A washing robot's wheel shaft leaves its sealed hull through a round bearing housing, screwed to the outside of the flat hull wall. This part keeps water out of that joint.

All sizes are from the shaft's axis:
- The housing's flange is 80 mm in diameter.
- A raised land on it, 48 mm in diameter, seats metal to metal on the wall. It leaves a gap of 1.2 mm under the rest of the flange.
- Four M6 screws on a 65 mm circle, 90° apart, pass through the gap. Their heads are sealed separately.
- Water jets to IP65, sun, up to 50 °C.
- The joint may be opened for service.
- 300 a year.

The land fixes the gap at 1.2 mm, so the screws cannot crush the seal and its thickness alone sets the squeeze. Sheet of 1.5 mm is pressed by 0.3 mm, a fifth, which is firm for a static joint. I use EPDM rubber, which stands water and sun.

The outside follows the flange at 80 mm. The hole is 54 mm, which leaves 3 mm all round the land for the rubber to bulge inward. Rubber keeps its volume, so a ring 13 mm wide that is pressed from 1.5 to 1.2 mm spreads by a quarter, 3.25 mm, or about 1.6 mm at each edge. A 50 mm hole would leave only 1 mm, for a bulge of 1.9 mm: the rubber would meet the land while this is still 0.1 mm off the wall, and could be nipped under the metal seat. With 6.6 mm screw holes on the 65 mm circle, 2.2 mm of rubber remains inside each hole and 4.2 mm outside. The inside is the weaker one, but it is the outside that keeps water from the screw holes.

A flat ring with five holes is cut by laser straight from sheet. At 300 a year it needs no die.

The model, in CadQuery:

```python
"""Flange gasket."""

import cadquery as cq

SIDES = (-1, 1)  # either side of the axis
CLEAR = {3: 3.4, 4: 4.5, 5: 5.5, 6: 6.6, 8: 9, 10: 10.5}
GEARBOX_PCD = 65
GEARBOX_HOLES = [(a * GEARBOX_PCD / 8 ** 0.5, b * GEARBOX_PCD / 8 ** 0.5) for a in SIDES for b in SIDES]
FLANGE_D = 80
FLANGE_GASKET = 1.5
LAND_D = 48

gasket = (
    cq.Workplane("XY")
    .circle(FLANGE_D / 2)
    .circle((LAND_D + 6) / 2)  # room for the pressed rubber to bulge towards the land
    .pushPoints(GEARBOX_HOLES)
    .circle(CLEAR[6] / 2)
    .extrude(FLANGE_GASKET)
)

result = gasket
```
